Keep a motor coil off its iron tooth: one piece for each flank, 480,000 a year. Take the tooth's mid-plane and the motor axis as datums. The flank is flat, 2 mm from the mid-plane and 33 mm long. It runs from 14 mm off the axis, where a shoe stands out to 2.9 mm from the mid-plane, to 23.3 mm, where the yoke stands out to 6.2. Inside corners are R0.5.

Plastic caps on both ends of the tooth continue the flank flush for 1 mm before they round off. The coil lies against the flank in three layers of 0.79 mm wire, the outermost reaching 4.6 mm from the mid-plane at the yoke. Its turns need 8.9 mm of the slot's depth. It runs from a 48 V drive, and the winding may reach 130 °C. The coil traps the piece once wound.

The slot is 9.3 mm deep and the wire takes 8.9, so whatever lines both its ends can be only 0.2 mm thick. Polyester film of 0.19 mm fits, insulates 48 V easily and belongs to the 130 °C class. Moulded walls that thin would not fill over 33 mm.

The film is cut flat on a steel-rule die and creased hot along two lines into a channel. One leg reaches 3.5 mm from the mid-plane, 0.6 past the edge of the shoe. The other reaches 6 mm, beyond the outermost wire and just short of the yoke's end, so it does not foul the next tooth. The folds follow the tooth's R0.5 corners.

It is 35 mm long, 1 mm more than the iron at each end. That laps the flat part of the caps, so no wire sees bare steel at the joint between film and plastic.

The part in OpenSCAD (millimetres):

```openscad
// Slot liner. A folded film on one flank of a tooth, its middle at z = 0.

$fn = 96;

SHEETS = 66;
SHEET_T = 0.5;
STACK = SHEETS * SHEET_T;
TOOTH_W = 4;
SHOE_X = 14;
YOKE_X = 23.3;
SLOT_R = 0.5;
LINER_T = 0.19;
LINER_LAP = 1;  // it stands out of the stack at both ends, and laps the insulators
LINER_L = STACK + 2 * LINER_LAP;
LINER_SHOE = 3.5;  // how far its legs reach from the tooth's middle
LINER_YOKE = 6;

// points of a quarter turn or less about c, from angle a to angle b
function arc(c, r, a, b, n = $fn / 4) =
    [for (i = [0:n]) let (t = a + (b - a) * i / n) c + r * [cos(t), sin(t)]];

module fold() {
    shoe_bend = [SHOE_X + SLOT_R, TOOTH_W / 2 + SLOT_R];
    yoke_bend = [YOKE_X - SLOT_R, TOOTH_W / 2 + SLOT_R];

    polygon(concat(
        [[SHOE_X, LINER_SHOE]],
        arc(shoe_bend, SLOT_R, 180, 270),
        arc(yoke_bend, SLOT_R, 270, 360),
        [[YOKE_X, LINER_YOKE], [YOKE_X - LINER_T, LINER_YOKE]],
        arc(yoke_bend, SLOT_R - LINER_T, 360, 270),
        arc(shoe_bend, SLOT_R - LINER_T, 270, 180),
        [[SHOE_X + LINER_T, LINER_SHOE]]
    ));
}

module liner() {
    linear_extrude(height = LINER_L, center = true)
        fold();
}

liner();
```
